A wiring board stands upright beside a motor on a moving machine head. Design its support, which must also hold the cables that arrive from both sides.

Heights are from the housing's top face, distances out from the motor's axis. The housing has two M3 threads 40.2 mm out, 10 mm each side of centre. A band round the motor offers an M2.5 thread at height 46.25, its face 32.5 mm out. The board is 58 mm wide and spans heights 9 to 98; its holes are 25 mm each side, at 38.5 and 84.2. It needs 6 mm free behind it, and press-in standoffs, 4.2 mm across and 8 mm long overall, are in stock. Cable bundles up to 9 mm thick are to be tied at whatever height suits. A straight 3 mm key must pass sideways at height 33.5, 37.7 mm out. Pushing in a plug takes about 30 N, at up to height 93. 800 a year.

Plugging in decides the section. Above the band's screw the bracket stands free, and the highest plug is pushed in 47 mm above that screw. A flat 1.5 mm plate, 64 mm wide, would give at least 0.8 mm under 30 N. With its sides bent up into 8.8 mm lips it bends by less than 0.1 mm, even counting the holes in them. But the band holds only the middle of the plate: about 60 N there (30 x 93 / 46.25) bows it by nearly 0.2 mm between the lips, which adds up to 0.4 mm at the plug. In all that is under 0.5 mm, still well below the flat plate.

It is laser-cut from 1.5 mm 5052 and bent. A 32 mm wide foot turns out at the bottom for the two M3 screws, and a 3 mm hole takes the screw into the band. Four 4.2 mm holes hold the standoffs.

The lips also carry the cables. Each has fifteen 4 mm holes at 5.57 mm pitch, so a tie can go at almost any height. One more hole in each lip is 4.4 mm and placed for the key. These holes start where the bend ends and would be pulled out of shape by bending, so they are drilled afterwards. So are the standoffs' four, which end 1.9 mm from the bend, too near it for a press fit.

CAD program (OpenSCAD, mm):

```openscad
/*
Board bracket: x across, y up from the housing's top face, z outward from the band's face, 32.5 mm from the motor's axis.

HOUSING_TOP, BAND_H and the height in BRACKET_KEY_AT are counted from 82 mm below the housing's top face.
*/

$fn = 96;
eps = 0.1;

CLEAR_3 = 3.4;

HOUSING_TOP = 82;
BRACKET_U = 32.5;
BRACKET_SCREW_U = 40.2;
BRACKET_SCREW_Y = 10;
BRACKET_KEY_AT = [37.7, 115.5];
BAND_H = 126;
BAND_W = 4.5;
BRACKET_T = 1.5;
BRACKET_W = 32;
BRACKET_L = 98.5;
BRACKET_LIP = 8.8;
LIP_LOW = 5.5;
FOOT_HALF = 16;
FOOT_L = 12.5;
TIE_HOLES = [for (k = [0:15]) 94.8 - 5.57 * k];
TIE_Z = 5;
TIE_HOLE_D = 4;
STANDOFF_D = 4.2;
BAND_HOLE_D = 3;
KEY_HOLE = 11;  // this one of the holes lets a key through, under the board, to a gantry screw
KEY_HOLE_D = 4.4;
TIE_SPOTS = [for (k = [0:15]) if (k != KEY_HOLE) [TIE_HOLES[k], TIE_Z]];
KEY_SPOT = [BRACKET_KEY_AT[1] - HOUSING_TOP, BRACKET_KEY_AT[0] - BRACKET_U];
STANDOFFS = [for (x = [-25, 25], y = [38.5, 84.2]) [x, y]];
BRACKET_WAIST = BRACKET_W - 2 * BRACKET_T - 1;

function arc(center, r, from, to, steps = 24) =
    [for (k = [0:steps]) let (a = from + (to - from) * k / steps) center + r * [cos(a), sin(a)]];

// The section of a sheet t thick, bent to the inside radius r, with its outer corner at the origin.
module strip(width, height, t, r) {
    center = [r + t, r + t];
    polygon(concat(
        [[0, height]],
        arc(center, r + t, 180, 270),
        [[width, 0], [width, t]],
        arc(center, r, 270, 180),
        [[t, height]]
    ));
}

module channel() {
    for (side = [0, 1])
        mirror([side, 0])
            translate([-BRACKET_W, 0])
                strip(BRACKET_W + eps, BRACKET_LIP, BRACKET_T, BRACKET_T);
}

module foot() {
    strip(LIP_LOW, FOOT_L, BRACKET_T, BRACKET_T);
}

// A hole through both lips, at [y, z].
module hole_across(spot, d) {
    translate([0, spot[0], spot[1]])
        rotate([0, 90, 0])
            cylinder(d = d, h = 2 * (BRACKET_W + eps), center = true);
}

// A hole through the floor, at [x, y].
module hole_down(spot, d) {
    translate([spot[0], spot[1], -eps])
        cylinder(d = d, h = BRACKET_T + 2 * eps);
}

module bracket_holes() {
    // ties
    for (spot = TIE_SPOTS)
        hole_across(spot, TIE_HOLE_D);

    // gantry key
    hole_across(KEY_SPOT, KEY_HOLE_D);

    // standoffs
    for (spot = STANDOFFS)
        hole_down(spot, STANDOFF_D);

    // band
    hole_down([0, BAND_H + BAND_W / 2 - HOUSING_TOP], BAND_HOLE_D);

    // foot
    for (s = [-1, 1])
        translate([s * BRACKET_SCREW_Y, BRACKET_T + eps, BRACKET_SCREW_U - BRACKET_U])
            rotate([90, 0, 0])
                cylinder(d = CLEAR_3, h = BRACKET_T + 2 * eps);
}

module bracket() {
    difference() {
        union() {
            translate([0, BRACKET_L, 0])
                rotate([90, 0, 0])
                    linear_extrude(height = BRACKET_L - LIP_LOW)
                        channel();
            translate([-BRACKET_WAIST, 3, 0])
                cube([2 * BRACKET_WAIST, LIP_LOW - 3 + eps, BRACKET_T]);
            rotate([90, 0, 90])
                linear_extrude(height = 2 * FOOT_HALF, center = true)
                    foot();
        }
        bracket_holes();
    }
}

bracket();
```
